Under a hatch in a robot's elbow, the main harness plugs into the wrist harness. We need one part that holds the connectors, anchors the wrist harness and guards a pulley.

Origin: the elbow's axis; x forward, z up, y from the middle. Two cast lugs, tops at z 61, have M4 threads at x 38, y ±26. Three connectors and two air unions, each 10 × 10 overall, lie side by side, lengthwise along x, with the connectors' joints at x 4, and are tied down behind that. The wrist harness, 13 × 11.5, turns down from them and forward into a Ø17.5 tube on z 30. The tube turns ±185° and ends at x 54, unsupported. Round it a Ø50 pulley spins, its face at x 60.5. Tie the harness just before the tube.

The hatch opening is 81 × 64, centred at x 27.5. The part must come out with the harness and tube in place. 300 a year; light loads.

The part needs a deck, an upright guard and a hanging tongue, with openings in two directions. A mould for that would need slides, which 300 a year do not repay, so it is printed in PA12 powder.

The deck is 3 mm thick, 65 long and 62 wide, and passes the hatch. It rests on both lugs. Its tail is 46 mm wide, narrower than the 50 mm row of connectors, so the tie pulls on them and not on the deck's edges. A 29 × 32 mm opening lets the harness down.

The guard is a 3 mm plate at x 56 to 59, 1.5 mm from the pulley. Its Ø18 hole carries the tube's free end. A 14 mm slot runs down from the hole: the bracket drops over the 13 mm harness and is then pushed forward onto the tube, which is too thick for the slot. The tube enters from the front, with only 0.25 mm of room all round, so the hole has a 1 mm bevel on that face, x 59; on the rear face it would lead nothing in.

The tongue, 12 mm wide, hangs just behind the tube's end. A lip at its tip stops the harness tie from slipping off.

The part in FreeCAD (millimetres):

```python
"""Harness bracket. In the elbow housing's frame. Its plate is slotted below, so that it drops over the wrist harness and is then pushed onto the tube."""

import math

import FreeCAD as App
import Part
from FreeCAD import Vector

J4_OFFSET = 30
CLEAR = {3: 3.4, 4: 4.5, 5: 5.5, 6: 6.6}
J4_TUBE_OD = 17.5
WRIST_BUNDLE = (13, 11.5)
TIE = (3.6, 1.2)
DECK_Z, DECK_THICK, DECK_TAIL, DECK_HALF, DECK_WAY = 61, 3, (-6, 8, 23), 31, (20, 16)  # the bracket: its tail's ends and half width; where its full width begins, 6 in front of the opening's rear edge, and the opening's half width
DECK_SCREWS = (38, 26)  # their place
GUARD_X, GUARD_HALF, GUARD_Z, GUARD_PLAY, GUARD_SLOT = 56, 26, 8, 0.5, 14  # its plate covers the J4 pulley and carries the cable tube's free end
TONGUE = (43, 2.5, 45.5)


def outline(points, place):
    """A closed face through corners (u, v), which place puts in space; a third number rounds that corner."""
    corners = [place(p[0], p[1]) for p in points]
    turns = []
    for i, p in enumerate(points):
        corner = corners[i]
        if len(p) == 2:
            turns.append([corner])
            continue
        radius = p[2]
        before = (corners[i - 1] - corner).normalize()
        after = (corners[(i + 1) % len(corners)] - corner).normalize()
        half = before.getAngle(after) / 2
        reach = radius / math.tan(half)
        middle = corner + (before + after).normalize() * (radius / math.sin(half) - radius)
        turns.append([corner + before * reach, middle, corner + after * reach])
    edges = []
    for i, turn in enumerate(turns):
        edges.append(Part.LineSegment(turns[i - 1][-1], turn[0]).toShape())
        if len(turn) == 3:
            edges.append(Part.Arc(*turn).toShape())
    return Part.Face(Part.Wire(edges))


def both_sides(points):
    """An outline's corners, with their mirror images across its first axis."""
    return [*points, *[(p[0], -p[1], *p[2:]) for p in reversed(points) if p[1]]]


ELBOW_DECK_SCREWS = [(DECK_SCREWS[0], way * DECK_SCREWS[1]) for way in (1, -1)]

(back, front, tail), (way_x, way_half), (tongue_x, thick, tip) = DECK_TAIL, DECK_WAY, TONGUE
end, top = GUARD_X + DECK_THICK, DECK_Z + DECK_THICK

# the deck
on_deck = lambda x, y: Vector(x, y, DECK_Z)
up = Vector(0, 0, DECK_THICK)
deck = outline(both_sides([(back, tail, 2), (front, tail, 3), (way_x, DECK_HALF, 5), (end, DECK_HALF, 3)]), on_deck).extrude(up)
deck = deck.cut(outline(both_sides([(way_x - 6, way_half, 4), (tongue_x, way_half, 4)]), on_deck).extrude(up))
for x, y in ELBOW_DECK_SCREWS:
    deck = deck.cut(Part.makeCylinder(CLEAR[4] / 2, DECK_THICK, Vector(x, y, DECK_Z)))

# the guard plate
on_guard = lambda y, z: Vector(GUARD_X, y, z)
forward = Vector(1, 0, 0)
hole_radius = (J4_TUBE_OD + GUARD_PLAY) / 2
guard = outline([(GUARD_HALF, top), (-GUARD_HALF, top), (-GUARD_HALF, GUARD_Z, 10), (GUARD_HALF, GUARD_Z, 10)], on_guard).extrude(forward * DECK_THICK)
guard = guard.cut(Part.makeCylinder(hole_radius, DECK_THICK, Vector(GUARD_X, 0, J4_OFFSET), forward))
guard = guard.cut(Part.makeBox(DECK_THICK, GUARD_SLOT, J4_OFFSET, Vector(GUARD_X, -GUARD_SLOT / 2, 0)))
guard = guard.cut(Part.makeCone(hole_radius, hole_radius + 1, 1, Vector(end - 1, 0, J4_OFFSET), forward))  # the tube enters from the front

# the tongue
tongue_half = WRIST_BUNDLE[0] / 2 - 0.5
tongue = [(tongue_x, top), (tongue_x, tip, 1.5), (tongue_x + thick + TIE[1], tip, 0.8), (tongue_x + thick + TIE[1], tip + 2), (tongue_x + thick, tip + 2), (tongue_x + thick, DECK_Z - 5),
          (GUARD_X, DECK_Z - 5), (GUARD_X, top)]
tongue = outline(tongue, lambda x, z: Vector(x, -tongue_half, z)).extrude(Vector(0, 2 * tongue_half, 0))

result = deck.multiFuse([guard, tongue]).removeSplitter()
Part.show(result)
```
